A crucible of molten potassium hydroxide stands in a furnace lined with porous fibre. Between them goes a metal pot that catches any leak. Design the pot's upright wall; heights are from the furnace's top plate.

- The crucible is 200 mm across and needs at least 5 mm of room all round for centring ramps.
- The furnace's throat is 220 mm wide when cold, and the wall must not jam in it at 750 °C.
- The pot's floor meets the wall 142.1 mm below the datum.
- A flange 1.9 mm thick rests on the top plate and carries the pot; the wall is welded to both. Spilt melt on the flange must not run in.
- The crucible's lip roofs the pot, its underside 5 mm above the datum.
- It carries about 55 N, and must hold a 1.6 litre charge.
- 12 a year.

At 750 °C in alkaline vapour I want a stainless steel made for heat, so 310. The diameter is settled from both sides. At 216 mm outside, the wall grows by about 216 × 17.5e-6 × 730 = 2.8 mm when hot, and still has 1.2 mm of the throat left. With 1.52 mm sheet the bore is 213 mm, which leaves 6.5 mm round the crucible.

The wall is 146 mm high. It starts on the floor and ends 3.9 mm above the top plate, so it stands 2 mm proud of the flange as a dam against spills and stays 1 mm under the crucible's lip. The pot holds about 5.2 litres, far more than the charge.

Stress does not matter: 55 N on some 1000 mm² of section. So thin sheet will do, laser-cut as a strip, rolled to a ring and welded along its seam.

CAD program (FreeCAD, mm):

```python
"""Liner wall. Its lower edge lies on z = 0, which is 142.1 below the top plate's upper face.

CASING_H (that face), HEATER_H0 and LINER_H0 are heights above the furnace casing's lower edge.
"""

import FreeCAD as App
import Part
from FreeCAD import Vector

SKIN = 1.52
CASING_H = 347
HEARTH_H = 74
FIBRE_FLOOR = 50
HEATER_H0 = HEARTH_H + FIBRE_FLOOR
PEDESTAL_H = 77
LINER_D = 216
LINER_COLLAR = 2
LINER_H0 = HEATER_H0 + PEDESTAL_H + 2  # underside of the pot's floor, 2 above a firebrick pedestal: the pot hangs by the flange, and grows up to 1.8 toward the brick
outside = LINER_D
bore = LINER_D - 2 * SKIN
height = CASING_H + LINER_COLLAR - LINER_H0

p = Part.makeCylinder(outside / 2, height)
p = p.cut(Part.makeCylinder(bore / 2, height + 2, Vector(0, 0, -1)))

result = p
Part.show(result)
```
